Under the roof of a printed hand, the back of a child's own palm needs something soft to bear on. When she holds 0.3 kg, the roof presses there with about 13 N.

The roof's inner face is flat, 30.6 mm above the palm's underside. x runs forward from the wrist axis. The near wall is at y = -30.5 mm. The far wall runs from y = 29.5 at x = 0 to 47 at x = 90. Both meet the roof in a 21 mm radius. The shell starts at x = 7.5, and at x = 44 the roof bends downwards. On the near side a rib begins at y = -16.6. In the far wall a strap opening reaches up to 12 mm above the underside.

Her palm is 24 mm thick, and a strap below it takes 2 mm. Warm weather and sweat are normal, so it must be replaceable. 100 a year.

The space above her hand is 30.6 - 24 - 2 = 4.6 mm, so a 2 mm pad fits with some ease for swelling. It is foam, cut flat from self-adhesive sheet and pressed into the shell. It needs no mould, and a worn one peels off.

The shell is flat with cylindrical shoulders, so a flat blank follows it without folds. The pad covers the roof from the rear edge to x = 40, which is 4 mm short of the bend. On the near side it goes only 18 degrees round the shoulder and stops just before the rib. On the far side it goes 75 degrees round and ends about 15 mm above the underside, 3 mm clear of the strap opening.

The flat part alone is about 22 by 31 mm, so 13 N presses with roughly 0.02 MPa. Skin bears that for a short hold, but it is about five times the 0.004 MPa at which its finest blood vessels begin to close. She should set a load down after a minute or two, and the back of her hand is checked for lasting redness after the first wears.

CAD program (OpenSCAD, mm):

```openscad
// Rear palm pad.

$fn = 180;

EAR_IN = 30.5;
PALM_REAR = 7.5;
ROOF_Z = 30.6;
PAD_T = 2;

// the vault under the roof: its walls run between these two x
xs = [0, 90];
near = [-EAR_IN, -EAR_IN];
far = [29.5, 47];
r = 21;

near_ends = [PALM_REAR, 40];
far_ends = [11.4, 40];
angles = [18, 75];

function lean(wall) = (wall[1] - wall[0]) / (xs[1] - xs[0]);

// Point at x on the line along which the pad leaves the flat for a shoulder.
function fold(wall, x, way) =
    [x, wall[0] + lean(wall) * (x - xs[0]) + way * r * norm([1, lean(wall)])];

// Level direction from a fold out to its wall.
function outward(wall, way) = way * [lean(wall), -1] / norm([1, lean(wall)]);

// Point on a shoulder, at an angle from the top and a radius from its axis.
function shoulder(wall, x, way, radius, angle) =
    let (p = fold(wall, x, way) + radius * sin(angle) * outward(wall, way))
    [p[0], p[1], ROOF_Z - r + radius * cos(angle)];

near_steps = ceil(angles[0] * $fn / 360);
far_steps = ceil(angles[1] * $fn / 360);

// Edge of the pad from the near shoulder over the flat to the far shoulder.
function rail(end, radius) = concat(
    [for (i = [near_steps:-1:0])
        shoulder(near, near_ends[end], 1, radius, angles[0] * i / near_steps)],
    [for (i = [0:far_steps])
        shoulder(far, far_ends[end], -1, radius, angles[1] * i / far_steps)]
);

module pad() {
    n = near_steps + far_steps + 2;
    polyhedron(
        points = concat(rail(0, r), rail(0, r - PAD_T), rail(1, r - PAD_T), rail(1, r)),
        faces = concat(
            [[3 * n, 2 * n, n, 0]],
            [for (i = [0:n - 2], k = [0:3])
                let (a = k * n + i, b = ((k + 1) % 4) * n + i)
                [b, b + 1, a + 1, a]],
            [[n - 1, 2 * n - 1, 3 * n - 1, 4 * n - 1]]
        ),
        convexity = 4
    );
}

pad();
```
